A mobile scanner's base is hidden by a plinth in four pieces. This one covers a side; the same part, turned round, covers the other.

Datum: scanner centre; x outward, y along the side, heights from the floor, mm.
- Front and rear pieces meet it at x = 425.
- The upper shells hang on posts of their own and end just above the plinth, at 393, with an outline at x = 500 and y = ±299 and corners of 75 radius.
- Two posts end at 389, at (462, ±130), with M6 threads.
- Inside: a base plate reaching x = 520 and y = ±330, from 249 to 269 high.
- Below: 170 mm caster wheels that swing out past the plinth.
- Overall width across the plinth: at most 1,200.
- Wiped daily, kicked at times, flame-retardant.
- 80 a year.

A large, shallow shell in this number is pressure-formed from ABS V0 on a one-sided tool. I take a 4 mm wall, because feet will hit it. It also makes the 4 mm from the posts' ends to the shells.

The top is a flat ledge at 393 mm, just under the shells. Two 8 mm holes in it take the M6 screws with room for the plastic to move. Outside the shells it drops steeply to 365 mm, slopes out to 318 mm, and then falls as a skirt to 238 mm. There it stands about 569 mm from the centre, clear of the base plate and well above the wheels.

Both steep walls lean about 3°, so the part leaves its tool. The knee is rounded by 14 mm and the top edge by 6 mm, which leaves a narrow groove under the shells' walls that has to be wiped. The seam edges stop at 425.5 mm, half of a 1 mm gap.

The part in CadQuery (millimetres):

```python
"""Plinth side."""

import cadquery as cq

ARCH_R, SHELL_T, SHELL_BOTTOM, MID_Y = 500, 4, 393, 349
SLAB_Y = 50
SHOULDER_Y = 125
SKIRT_Z = (238, 318, 365)
SKIRT_OUT = 65
SKIRT_R = 90
SKIRT_SEAM_X = 425
SIDES = (-1, 1)


def level_edges(part, z):
    return part.edges().filter(lambda e: abs(e.startPoint().z - z) + abs(e.endPoint().z - z) < 0.01)


SKIRT_SIDE_SCREW = (462, 130)


def skirt_loft(wall):
    """The whole plinth about its middle: a skirt, a slope, a short upright and a ledge for the shells."""
    def ring(z, out, r):
        x, y = ARCH_R + out, MID_Y - SLAB_Y + out
        return cq.Sketch().rect(2 * x, 2 * y).vertices().fillet(r).moved(cq.Location(cq.Vector(0, 0, z)))

    (low, knee, neck), r = SKIRT_Z, SHOULDER_Y - SLAB_Y
    return (
        cq.Workplane("XY")
        .placeSketch(
            ring(low - 28, SKIRT_OUT + 6 - wall, SKIRT_R + 6 - wall),
            ring(knee - 0.52 * wall, SKIRT_OUT - 0.97 * wall, SKIRT_R - 0.97 * wall),
            ring(neck - 0.52 * wall, 1.5 - 0.97 * wall, r + 1.5 - 0.97 * wall),
            ring(SHELL_BOTTOM - wall, -0.95 * wall, r - 0.95 * wall),
        )
        .loft(ruled=True)
    )


def skirt_body(wall):
    body = skirt_loft(wall)
    body = level_edges(body, SKIRT_Z[1] - 0.52 * wall).fillet(14 - wall)
    return level_edges(body, SHELL_BOTTOM - wall).fillet(6 - wall)


side = cq.Workplane("XY", origin=(SKIRT_SEAM_X + 0.5, -2 * MID_Y, SKIRT_Z[0])).box(
    2 * ARCH_R - SKIRT_SEAM_X - 0.5, 4 * MID_Y, SHELL_BOTTOM - SKIRT_Z[0], centered=False
)

result = (
    skirt_body(0)
    .cut(skirt_body(SHELL_T))
    .intersect(side)
    .faces(">Z")
    .workplane(origin=(0, 0, SHELL_BOTTOM))
    .pushPoints([(SKIRT_SIDE_SCREW[0], s * SKIRT_SIDE_SCREW[1]) for s in SIDES])
    .hole(8, SHELL_T)
)
```
